A status lamp wraps round each corner of the vehicle and must be readable from ahead and from the side. You design its lens.

Datum is the vertical axis of the corner. The skirt is 1.5 mm sheet with an outside radius of 90 mm, running on straight at both ends of the quarter turn. Its window is 25.6 mm high and ends 2 mm past the curve on each side. M4 × 10 screws come through the skirt at mid-height, 11 mm past the curve on each side.

The lens also carries the LED board, 112 × 24 mm, upright behind it and square to the corner's diagonal, on two M3 × 8 screws 100 mm apart. The light should look even, not like separate points. A bumper 18 mm proud guards the corner. 240 a year, with no money for a mould.

Without a mould, the shape has to come from flat plate. Seen from above the lens is one outline, so it is routed from opal acrylic plate, and the plate's thickness becomes the lamp's height. Cast plate sold as 25 mm may be up to 2.9 mm thicker or thinner, and the window leaves only 0.6 mm. So 30 mm plate, which is never under 26.6 mm, is milled down to 25 mm before it is routed.

The front is an arc of 92.5 mm radius, 2.5 mm proud of the skirt. Behind the skirt, an ear runs 20 mm past the curve at each end and takes an M4 thread 10 mm deep, tapped from the side.

The back is cut straight across the diagonal as a seat for the board. Between the board's screws a hollow 84 mm wide leaves a front wall of 10 mm. The LEDs shine across this space first, then through the opal wall, which blends them. The solid lands beside the hollow take the M3 threads.

Inside corners have radii of 3.5 and 5 mm, so that a router bit can cut them.

CAD program (build123d, mm):

```python
"""Lamp lens."""

import math
from build123d import *

PITCH = {3: 0.5, 4: 0.7, 5: 0.8, 6: 1, 8: 1.25, 10: 1.5, 12: 1.75}  # metric coarse
SHEET = 1.5  # steel covers
CORNER = 90
LAMP_H = 25
LAMP_PROUD = 2.5
LAMP_EAR, LAMP_WALL, LAMP_LAND = 20, 10, 42  # ears behind the skirt, wall, half width of the hollow
LAMP_BACK = (CORNER - SHEET - LAMP_WALL - LAMP_EAR) / math.sqrt(2)
LAMP_BOARD_HOLES = [(-50, 0), (50, 0)]
ALONG_X, ALONG_Y, FLIP = Rot(0, 90, 0), Rot(-90, 0, 0), Rot(180, 0, 0)  # these turn +z to +x, to +y and to -z


def on(place, points):
    """Places at points (u, v) of a plane or a place."""
    place = place.location if isinstance(place, Plane) else place
    return [place * Pos(*point) for point in points]


def outline(plane, corners):
    """A closed outline through corners (u, v), or (u, v, radius) where it is rounded."""
    with BuildSketch(plane) as sketch:
        Polygon(*[corner[:2] for corner in corners], align=None)
        for u, v, radius in (corner for corner in corners if len(corner) == 3):
            fillet(sketch.vertices().sort_by_distance((u, v))[0], radius)
    return sketch.sketch


def half_section(corners):
    """Corners (radius, z) of a turned piece."""
    return outline(Plane.XZ, corners)


def blind_thread(d, deep):
    """The room of a tapped hole below z = 0: the thread, three pitches of core hole and the drill's point."""
    core, floor = round(d - PITCH[d], 1) / 2, deep + 3 * PITCH[d]
    with BuildPart() as hole:
        revolve(half_section([(0, 1), (d / 2, 1), (d / 2, -deep), (core, -deep), (core, -floor), (0, -floor - 0.6 * core)]))
    return hole.part


LAMP_SEAT = Rot(0, 0, 45) * Pos(LAMP_BACK, 0, LAMP_H / 2) * Plane.YZ.location

inside, outside, ear = CORNER - SHEET, CORNER + LAMP_PROUD, -LAMP_EAR
with BuildPart() as lens:
    with BuildSketch() as plan:
        with BuildLine():
            rim = CenterArc((0, 0), outside, 2.5, 85)
            Polyline(rim @ 1, (-0.6, inside), (ear, inside), (ear, inside - LAMP_WALL),
                     (inside - LAMP_WALL, ear), (inside, ear), (inside, -0.6), rim @ 0)
        make_face()
        with BuildSketch(mode=Mode.SUBTRACT) as hollow:  # the LEDs shine across it
            Circle(outside - LAMP_WALL)
            Rectangle(2 * outside, 2 * LAMP_LAND, rotation=45, mode=Mode.INTERSECT)
            fillet(hollow.vertices(), 5)
        fillet([plan.vertices().sort_by_distance(root)[0] for root in ((0, inside), (inside, 0))], 3.5)
    extrude(amount=LAMP_H)
    with Locations(Pos(inside, ear / 2 - 1, LAMP_H / 2) * ALONG_X, Pos(ear / 2 - 1, inside, LAMP_H / 2) * ALONG_Y):
        add(blind_thread(4, 10), mode=Mode.SUBTRACT)
    with Locations(*on(LAMP_SEAT * FLIP, LAMP_BOARD_HOLES)):
        add(blind_thread(3, 8), mode=Mode.SUBTRACT)

result = lens.part
```
